Behind a small ducted propeller, something must hold the hub on its shaft and lead the water off it smoothly. The hub is 30 mm across. Measured from its rear face, the 8 mm shaft stands out 4 mm and has an M4 thread 12 mm deep in its end, at least 8 mm of which should be used; M4 screws come in lengths of 20, 25 and 30 mm, with a 9 mm washer. In reverse the propeller pulls away from the shaft with 35 N. It turns at 3500 rpm in sea water, next to stainless steel. The make is 120 a year.

The part is a clamp first. A 4.5 mm hole takes the M4 screw, and an 8.1 mm counterbore, 4.5 mm deep, slips over the shaft's end. Since the shaft stands out only 4 mm, 0.5 mm stays free, and the screw presses the cone on the hub instead of on the shaft. The counterbore also centres it.

Outside, it starts flush with the 30 mm hub and narrows to 19 mm over 20 mm, about 15° a side, with a rounded tip. At that length a 25 mm screw and its washer reach 8.2 mm into the shaft.

The tip keeps a flat for the washer, where the propeller's 35 N presses with only 0.7 MPa. The screw's own preload counts for more: tightened to 0.3 N m, it clamps with about 375 N, which is 8 MPa under the washer. The 2 N m usual for M4 in steel would make that over 50 MPa and crush the tip in time, so 0.3 N m is the limit, and thread lock in the shaft keeps the screw from turning as the plastic settles. Acetal is strong enough for that, takes up little water and can't corrode against the stainless hub. It is turned from rod, hub end first, so that the hole, the counterbore and the outside are cut in one setting, and parted off at the tip.

CAD program (OpenSCAD, mm):

```openscad
// Tail cone. z runs along the shaft toward the cone's tip; the hub's rear face lies at z = 34.

$fn = 96;

CLEAR = 4.5;
SHAFT_R = 4;
SHAFT_END = 38;
HUB_R = 15;
HUB_Z = 34;
CONE_TOP = 54;
CONE_R = 9.5;
BORE_R = SHAFT_R + 0.05;
CHAMFER = 0.5;
TIP_FILLET = 1;

// Points of an arc about centre c, from angle a0 to a1.
function arc(c, r, a0, a1, n = 24) =
    [for (i = [0:n]) let (a = a0 + (a1 - a0) * i / n) c + r * [cos(a), sin(a)]];

module cone_profile() {
    slope = atan2(HUB_R - CONE_R, CONE_TOP - HUB_Z);
    fillet_centre = [
        CONE_R - TIP_FILLET * (1 - sin(slope)) / cos(slope),
        CONE_TOP - TIP_FILLET
    ];
    polygon(concat(
        [[BORE_R, HUB_Z + CHAMFER], [BORE_R + CHAMFER, HUB_Z], [HUB_R, HUB_Z]],
        arc(fillet_centre, TIP_FILLET, slope, 90),
        [[CLEAR / 2, CONE_TOP], [CLEAR / 2, SHAFT_END + 0.5], [BORE_R, SHAFT_END + 0.5]]
    ));
}

rotate_extrude() cone_profile();
```
